Between a drone's deck and its hinged plastic canopy there is a gap to fill, so that the canopy doesn't rattle. Distances are from the deck's centre.
- The canopy's rim has twelve sides. Its outside is at 239.5 mm on six short sides and 231.4 mm on six long ones. It is 1.8 mm thick, and closes 4.2 mm above the deck.
- The deck's edge has the same twelve sides, at 240 mm on the short ones and 231.8 mm on the long ones.
- A latch stands on the deck, out to 225 mm on one long side.
- On the opposite long side, two hinges fill the gap from 37 to 75 mm each way from the middle. Between them it is open.
- Battery gas must be able to escape, so a full seal isn't wanted.
- A latch with a light spring holds the canopy; it should close with one hand.
- 100 a year.

Soft foam is the obvious cushion, because one hand must press it down all round. I use 6 mm sheet, squeezed by 30% to the 4.2 mm gap. That keeps the rim loaded even where canopy or deck isn't quite flat.

The strip is 6.5 mm wide. On the long sides it runs from 225.8 to 232.3 mm, so the 1.8 mm rim lands well on it, and it just clears the latch. The short sides have the same width.

On the hinged side a 166 mm piece is left out. Foam there would lie under the hinges and hold the canopy open, and the gap also lets battery gas out.

It is cut in one piece from flat sheet. The ten corners that remain then have no joints to lift, and the outline itself places it on the deck when it is stuck down.

The part in FreeCAD (millimetres):

```python
"""Canopy gasket. It cushions the rim. It isn't a full seal: the gap at the hinges lets battery gas out."""

import math
import FreeCAD as App
import Part
from FreeCAD import Vector

ARM_ANGLES = range(0, 360, 60)
BODY_R, FACE_HALF = 240, 48  # twelve sides: a short one at each arm, a long one between
LONG_R = BODY_R * math.cos(math.radians(30)) + FACE_HALF / 2
GASKET_T = 6
GASKET_W = 6
CANOPY_INSET = 0.5
HINGE_X = 56
HINGE_L = 38


def polar(r, angle, across=0):
    c, s = math.cos(math.radians(angle)), math.sin(math.radians(angle))
    return Vector(r * c - across * s, r * s + across * c, 0)


def body_outline(inset=0):
    """The twelve corners of the body, drawn in by inset."""
    half = FACE_HALF - inset * math.tan(math.radians(15))
    return [polar(BODY_R - inset, a, t) for a in ARM_ANGLES for t in (-half, half)]


def prism(points, height):
    face = Part.Face(Part.makePolygon(points + points[:1]))
    return face.extrude(Vector(0, 0, height))


gasket = prism(body_outline(-CANOPY_INSET), GASKET_T)
gasket = gasket.cut(prism(body_outline(GASKET_W), GASKET_T))
gap_w = 2 * HINGE_X + HINGE_L + 16
gasket = gasket.cut(Part.makeBox(gap_w, 40, GASKET_T, Vector(-gap_w / 2, -LONG_R - 20, 0)))

result = gasket
Part.show(result)
```
